A benchtop laboratory instrument carries its name on a plate set into a shallow pocket across the top of its front. The pocket is 1 mm deep and 25 mm high, 335.5 mm wide along its lower edge and 345 mm along its upper edge, and its floor is bowed: measured from the middle, it falls back 10.4 mm at 150 mm to either side along the lower edge, and 9.6 mm along the upper edge. The plate bears no load but is wiped with 70% ethanol, must be self-extinguishing, and is needed 600 times a year.

The plate must lie on a floor that curves by 13 mm and is not quite the same curve at top and bottom. A flat strip would have to be held bent by its adhesive, which would then peel at the ends. So the plate is injection-moulded to the curve in PC-ABS V0, a self-extinguishing grade; its resistance to repeated ethanol wiping is still to be tested.

It is 1.5 mm thick throughout. On tape 0.1 mm thick in a pocket 1 mm deep, it stands 0.6 mm proud.

The moulding alone would be blank. The name is pad-printed on its front after moulding, as a soft pad follows the bow, and in a two-component ink, which withstands alcohol better than a one-component ink. The ethanol test must take in the print.

The outline follows the pocket with 0.4 mm of clearance all round. A moulding 344 mm long that comes out 0.2% too large grows by 0.7 mm, or 0.35 mm at each end, and still goes in. The edges are square to the front, without draft, as they are only 1.5 mm deep.

CAD program (CadQuery, mm):

```python
"""Name plate, drawn in its place on the instrument: x runs to the rear, z up from the bench, and y = 0 is the middle of the pocket."""

import cadquery as cq

HALF = 196
BOTTOM = 28.5
TOP = 325
SEAM = 284
NOSE = -55
CORNER_TOP = -39
CORNER_BOTTOM = -22
WALL = 3
PALE_TOP = 184
PALE_SLOPE = 0.19


def pale_half(z):
    return PALE_TOP - PALE_SLOPE * (TOP - z)


def bow(inset):
    """All that lies behind a bowed face, moved to the rear by inset; the pocket's floor is at inset -2."""
    body = cq.Workplane("XY")
    for z in (0, 350):
        corner = CORNER_BOTTOM + (CORNER_TOP - CORNER_BOTTOM) * (z - BOTTOM) / (TOP - BOTTOM)
        edge = NOSE + (corner - NOSE) * 1.21 + inset
        body = (
            body.workplane(offset=z)
            .moveTo(edge, -1.1 * HALF)
            .threePointArc((NOSE + inset, 0), (edge, 1.1 * HALF))
            .lineTo(40, 1.1 * HALF)
            .lineTo(40, -1.1 * HALF)
            .close()
        )
    return body.loft(ruled=True)


def pale(low, high, inset=0):
    """A prism along x on a trapezoid between two heights, its slanted sides moved inward by inset."""
    points = [(s * (pale_half(z) - inset), z) for s, z in ((-1, low), (1, low), (1, high), (-1, high))]
    return cq.Workplane("YZ", origin=(1, 0, 0)).polyline(points).close().extrude(-100)


# Moulded blank; the name is pad-printed on the front
inlay = (
    pale(SEAM + 8.4, TOP - 8.4, 10.4)
    .intersect(bow(-WALL - 0.6))
    .cut(bow(0.9 - WALL))  # on tape 0.1 thick
)

result = inlay
```
